In a hand rivet gun this cross pin links the lever's fork to the tubular case that pulls the mandrel.
- Fork: two walls 2.28 mm thick, 19.2 mm over their outer faces, with 8 mm holes.
- Case: 12.7 mm outside, 10.2 mm bore, with an 8 mm cross hole.
- Pull: up to 7 kN along the case.
- A coil spring in the case, 7.5 mm across, pushes up against the pin's middle with 13 to 22 N.
- Spent mandrels up to 3 mm thick must be able to leave upward along the case's axis, past the pin.
- The pin's ends travel in windows in the frame's cheeks, whose outer faces are 24.5 mm apart. They mustn't stand proud.
- Users take the pin out to clean the tool, with no more than a rod and a screwdriver.
- Yearly need: 100,000.

The mandrel's way out lies straight through the middle of the pin, so the pin is drilled there, 3.4 mm wide. The spring side is countersunk to 10.4 mm at 120°. That one cone funnels the mandrel in, seats the spring and holds the pin: to slide out, the pin must ramp the spring down a 30° slope. With friction of 0.15 this takes 13 to 22 N × tan 38.5°, or 10 to 17 N, an easy push with a rod.

The hole costs strength just where the pin bends. I estimate 1,230 MPa there at 7 kN, so I use hardened 42CrMo4, and that place needs a test. The diameter is 7.85 mm, a running fit in the eyes. At 23.5 mm long, the ends stay 0.5 mm inside the cheeks' faces.

A 1.2 mm slot in one end, in line with the hole, shows the pin's angle and takes a screwdriver. With the pin out, the spring rises 7 mm or more into its way, too far for the 0.8 mm chamfer alone. So a screwdriver blade, put in from the far side, holds the spring down. The pin goes in slotted end first, countersink down: its slot straddles the blade, then its chamfer rides over the spring. The blank is cut off, chamfered and slotted on the header.

The model, in CadQuery:

```python
"""Draw pin. The jaw spring sits in the countersink and keeps the pin in; pushed with a rod, the pin ramps the spring down and comes out."""

import cadquery as cq

DRAW_D = 8
PIN_PLAY = 0.15  # the pin is this much thinner than its holes
PASSAGE = 3.4
DRAW_L, DRAW_CHAMFER = 23.5, 0.8
SEAT_D, SEAT_ANGLE = 10.4, 120  # a countersink: the jaw spring's seat and the mandrel's funnel
SLOT_W, SLOT_DEEP = 1.2, 2  # in the far end, in line with the passage: it shows the pin's angle, and takes a screwdriver
DRAW_R = (DRAW_D - PIN_PLAY) / 2

pin = (
    cq.Workplane("XY")
    .cylinder(DRAW_L, DRAW_R)
    .edges("%CIRCLE")
    .chamfer(DRAW_CHAMFER)
    .edges(cq.selectors.RadiusNthSelector(-1))
    .fillet(0.5)
)
pin = pin.copyWorkplane(cq.Workplane("YZ", origin=(DRAW_R, 0, 0))).cskHole(PASSAGE, SEAT_D, SEAT_ANGLE)

slot = cq.Workplane("XY", origin=(0, 0, -DRAW_L / 2)).box(DRAW_D, SLOT_W, 2 * SLOT_DEEP)

result = pin.cut(slot)
```
